The moving table of an air slide carries 6 kg of tooling, changed several times a week. Lengths are from its front face, heights from the slide's base.

- Tooling: six M5 at 14, 74 and 134, 23 either side; 5 mm dowels at 14 and 74 on the centre line.
- Two roller guides, 14.8 wide and 11.5 high, from 33 to 143, tops at 41, inner faces 13 from centre. M5 screws at 48, 85.5 and 123, 21 either side. One guide must be pushed inward to remove play.
- End plate: two M5 at 43 up, 31.5 either side.
- Stop block on one side, 96 to 121, two M6. It takes 1.2 kN rearward.
- M5 bolts with 8.5 mm heads pass down on the centre line at 24, 59, 94 and 129.

The body's top is at 29. A bracket stands 39 from centre on the block's side. Stay under 55 high. 4,000 a year, in oil mist.

A channel that straddles the guides has one section all along, so it is extruded in 6063-T6, machined and hard anodised. It is 147 mm long and 76 mm wide, which leaves 1 mm to the bracket. Its skirts end 0.5 mm above the body.

One guide lies against its wall. The opposite wall stands 0.5 mm further out, with three M4 threads for set screws that push the second guide inward.

Frequent tool changes would wear aluminium threads, so the six tooling holes are cut for wire inserts. Tooling rests on two lands 0.5 mm high, so only these need to be flat. Dowel holes are cut to 5.03 mm because the coating closes them.

The stop block sits in a pocket 1 mm deep whose rear flank takes the blow: 1.2 kN / 12.7 mm² = 95 MPa, below the alloy's yield. Four 11 mm holes let the mounting bolts through.

The part in CadQuery (millimetres):

```python
"""Table."""

import math
import cadquery as cq

END_GAP = 2.5  # end plate to body, retracted
EXTRUDED_PLAY = 0.3
COAT_ROOM = 0.03  # hard anodising closes a hole by 0.025
LEAD_IN = 0.3
DRILL_POINT = 140
PITCH = {3: 0.5, 4: 0.7, 5: 0.8, 6: 1.0}
PIN_D, PIN_DEPTH = 5, 5  # for ISO 2338 dowels, H9 once anodised
SEAT_Y = 12.5
CORNER_R = 0.4
MOUNT_X, MOUNT_PITCH, MOUNT_COUNT = 21.5, 35, 4
TABLE_L, TABLE_W, TABLE_TOP = 147, 76, 50
LAND_Y, LAND_H = (15, 30.5), 0.5
EDGE_CHAMFER = 2.5
SKIRT_Z, CEILING_Z = 29.5, 41
CEILING_RELIEF, PRELOAD_GAP = 0.5, 0.5
WORK_X = 14
WORK_PITCH = 60
WORK_COUNT = 3
WORK_Y = 23
INSERT_D = 6
INSERT_LEADS = (0.1, 0.5, 0.5)
ACCESS_D, ACCESS_LEAD = 11, 0.4
TABLE_SLOT_L = 7
GUIDE_SCREW_X, GUIDE_SCREW_PITCH, GUIDE_SCREW_COUNT, GUIDE_SCREW_Y = 48, 37.5, 3, 21
GUIDE_SCREW, PRELOAD_SCREW = 5, 4
PLATE_SCREW = 5
PLATE_SCREW_Y = 31.5
PLATE_SCREW_Z = 43
PLATE_TAPPED = 10
PLATE_DRILLED = 12.5
RAIL_W = 23
RACE_GAP = 1.5
GUIDE_W = 14.8
BLOCK_X = 96
BLOCK_L = 25
BLOCK_H = 13.5
BLOCK_SEAT = 1
BLOCK_SCREW_PITCH = 12
SIDE_SCREW = 6
SIDES = (-1, 1)
DECK_Z = TABLE_TOP - LAND_H
PIN_HOLE_D = PIN_D + COAT_ROOM
GUIDE_Y = RAIL_W / 2 + RACE_GAP
WALL_Y = GUIDE_Y + GUIDE_W
SIDE_SCREW_Z = SKIRT_Z + BLOCK_H / 2
BLOCK_Y = TABLE_W / 2 - BLOCK_SEAT
BLOCK_SEAT_W = BLOCK_L + EXTRUDED_PLAY
MOUNT_XS = [MOUNT_X + k * MOUNT_PITCH for k in range(MOUNT_COUNT)]
WORK_XS = [WORK_X + k * WORK_PITCH for k in range(WORK_COUNT)]
GUIDE_SCREW_XS = [GUIDE_SCREW_X + k * GUIDE_SCREW_PITCH for k in range(GUIDE_SCREW_COUNT)]
BLOCK_SCREW_XS = [(BLOCK_L + s * BLOCK_SCREW_PITCH) / 2 for s in SIDES]


def tap_drill(d):
    return d - PITCH[d]


def point_length(d):
    return d / 2 / math.tan(math.radians(DRILL_POINT / 2))


def through(d, length, lead=LEAD_IN):
    """The cskHole sizes of a hole with a 45 degree lead-in."""
    return d, d + 2 * lead, 90, length


def tapped(d, depth, drilled, mouth):
    """Cutter for a tapped blind hole that runs along +x from its mouth."""
    r, drill_r = d / 2, tap_drill(d) / 2
    return (
        cq.Workplane("XY", origin=mouth)
        .polyline([
            (0, 0), (0, r + LEAD_IN), (LEAD_IN, r), (depth, r), (depth, drill_r),
            (drilled, drill_r), (drilled + point_length(2 * drill_r), 0),
        ])
        .close()
        .revolve(360, (0, 0), (1, 0))
    )


def half_section(wall):
    """One side of the table's extrusion in (y, z)."""
    inner, outer = LAND_Y
    edge = TABLE_W / 2
    return [(SEAT_Y, CEILING_Z + CEILING_RELIEF), (SEAT_Y, CEILING_Z), (wall, CEILING_Z),
            (wall, SKIRT_Z), (edge, SKIRT_Z), (edge, DECK_Z - EDGE_CHAMFER), (edge - EDGE_CHAMFER, DECK_Z),
            (outer, DECK_Z), (outer, TABLE_TOP), (inner, TABLE_TOP), (inner, DECK_Z)]


top_t = TABLE_TOP - CEILING_Z
lands = cq.Workplane("XY", origin=(0, 0, TABLE_TOP))
deck = cq.Workplane("XY", origin=(0, 0, DECK_Z))
near_side = cq.Workplane("XZ", origin=(0, -TABLE_W / 2, 0))
block_seat = cq.Workplane("ZX", origin=(0, BLOCK_Y, 0))  # local axes are z, x

table = (
    cq.Workplane("YZ")
    .polyline(half_section(WALL_Y) + [(-y, z) for y, z in reversed(half_section(WALL_Y + PRELOAD_GAP))])
    .close()
    .extrude(TABLE_L)
    .faces("<Y or >Y").edges("<Z").fillet(CORNER_R)
)

for x, lead in zip(WORK_XS, INSERT_LEADS):
    table = (
        table.copyWorkplane(lands)
        .pushPoints([(x, s * WORK_Y) for s in SIDES])
        .cskHole(*through(INSERT_D, top_t, lead))
    )

table = (
    table.copyWorkplane(deck)
    .pushPoints([(x + END_GAP, 0) for x in MOUNT_XS])
    .cskHole(*through(ACCESS_D, top_t, ACCESS_LEAD))
    .copyWorkplane(deck)
    .pushPoints([(WORK_XS[0], 0)])
    .cskHole(*through(PIN_HOLE_D, PIN_DEPTH))
    # A dowel slot along x, with its lead-in
    .copyWorkplane(deck)
    .pushPoints([(WORK_XS[1], 0)])
    .slot2D(TABLE_SLOT_L, PIN_HOLE_D)
    .cutBlind(-PIN_DEPTH)
    .copyWorkplane(deck)
    .pushPoints([(WORK_XS[1], 0)])
    .slot2D(TABLE_SLOT_L + 2 * LEAD_IN, PIN_HOLE_D + 2 * LEAD_IN)
    .cutBlind(-LEAD_IN, taper=45)
    .copyWorkplane(lands)
    .pushPoints([(x, s * GUIDE_SCREW_Y) for x in GUIDE_SCREW_XS for s in SIDES])
    .cskHole(*through(GUIDE_SCREW, top_t, 2 * LEAD_IN))
    .copyWorkplane(near_side)
    .pushPoints([(x, SIDE_SCREW_Z) for x in GUIDE_SCREW_XS])
    .cskHole(*through(PRELOAD_SCREW, TABLE_W / 2 - WALL_Y, ACCESS_LEAD))
)

for s in SIDES:
    table = table.cut(tapped(PLATE_SCREW, PLATE_TAPPED, PLATE_DRILLED, (0, s * PLATE_SCREW_Y, PLATE_SCREW_Z)))

# Seat of the stop block; its rear flank takes the blow
table = table.cut(
    cq.Workplane("XY", origin=(BLOCK_X + BLOCK_L - BLOCK_SEAT_W, BLOCK_Y, 0))
    .box(BLOCK_SEAT_W, BLOCK_SEAT, TABLE_TOP, centered=False)
)
table = (
    table.copyWorkplane(block_seat)
    .pushPoints([(SIDE_SCREW_Z, BLOCK_X + x) for x in BLOCK_SCREW_XS])
    .cskHole(*through(SIDE_SCREW, BLOCK_Y - WALL_Y))
)

result = table
```
